Ten a year are needed of this oil reservoir for a small hydraulic power unit. A sprung piston inside it keeps the oil under slight pressure in any position.

Heights count from the foot, radii from the axis.

1. The piston, of bare 6061-T6 aluminium, is 48 mm in diameter and 18 mm long, with a rubber ring 4 mm above its lower face. It needs 26 mm of travel.
2. The lid is 56 mm in diameter. It screws in by an M52 × 1.5 thread, reaches 10 mm inside and is the piston's upper stop.
3. The foot stands on a 3 mm shelf. Two M4 screws, 18 mm either side of the axis, reach 5 mm into it.
4. Two hose ends screw in from below, each with a 9 mm stud: M10 × 1 on the axis, and M8 × 1 at 17 mm radius, square to the line of the screws.
5. Oil at up to 3.4 bar and normally 70 °C.

The stack sets the height: 12 mm of floor, 18 of piston, 26 of travel and 10 of lid make 66 mm. The travel holds 18.1 cm² × 2.6 cm = 47 mL.

I turn it from 6061-T6 bar in one piece, so the only fixed joints under oil pressure are at the hose ends. The 12 mm floor takes both 9 mm studs, and the M4 holes end inside it instead of leaking.

The 48 mm bore is the piston's running face. It ends in a short cone, which leads the rubber ring in from the wider thread. A 3 mm relief below the thread lets the tool run out.

Outside it is 56 mm, flush with the lid. That leaves 4 mm of wall, where the pressure causes only 0.34 × 48 / (2 × 4) = 2 MPa. At the thread's relief it is 1.8 mm, but that lies above the piston's ring and sees no oil. Left bare, the bore wouldn't last: aluminium running on aluminium galls, and the scored bore then wears the rubber ring until it leaks. So I have the bore hard-anodised 0.03 mm thick, with the threads masked. It is turned to 48.03 mm beforehand, since half the layer grows inward on each side, and finishes at the 48 mm that the program draws.

The part in CadQuery (millimetres):

```python
"""Tank."""

import cadquery as cq

PITCH = {4: 0.7}
TANK_D = 56
TANK_H = 66
TANK_BORE = 48  # finished; turned to 48.03, then hard-anodised 0.03 thick with the threads masked
TANK_THREAD = 52
TANK_STEP = 11
TANK_SCREWS, TANK_RETURN, TANK_FLOOR = [(-18, 0), (18, 0)], 17, 12


def half_section(outside, inside):
    """The section of a turned piece from (diameter, z), both lists rising along z."""
    return cq.Workplane("XZ").polyline([(d / 2, z) for d, z in outside + inside[::-1]]).close()


def plain(d, z0, z1, edge):
    """A diameter with both ends chamfered."""
    return [(d - 2 * edge, z0), (d, z0 + edge), (d, z1 - edge), (d - 2 * edge, z1)]


def tap(body, mouths, d, depth):
    """Blind threads, drilled three pitches deeper."""
    core, end = d - PITCH[d], depth + 3 * PITCH[d]
    profile = [(d, 0), (d, depth), (core, depth), (core, end), (0, end + 0.3 * core)]
    tool = half_section(profile, [(0, 0)]).revolve(360, (0, 0), (0, 1))
    for x, y in mouths:
        body = body.cut(tool.translate((x, y, 0)))
    return body


def tank_profile():
    step = TANK_H - TANK_STEP
    relief = [(TANK_THREAD + 0.4, step), (TANK_THREAD + 0.4, step + 3), (TANK_THREAD, step + 3)]
    return plain(TANK_D, 0, TANK_H, 0.6), [(10, 0), (10, TANK_FLOOR), (TANK_BORE, TANK_FLOOR), (TANK_BORE, step - 1.5), (TANK_BORE + 1.2, step), *relief, (TANK_THREAD, TANK_H)]


tank = half_section(*tank_profile()).revolve(360, (0, 0), (0, 1))
tank = tap(tank, TANK_SCREWS, 4, 7)
tank = tank.cut(cq.Workplane("XY").center(0, TANK_RETURN).circle(8 / 2).extrude(TANK_FLOOR))

result = tank
```
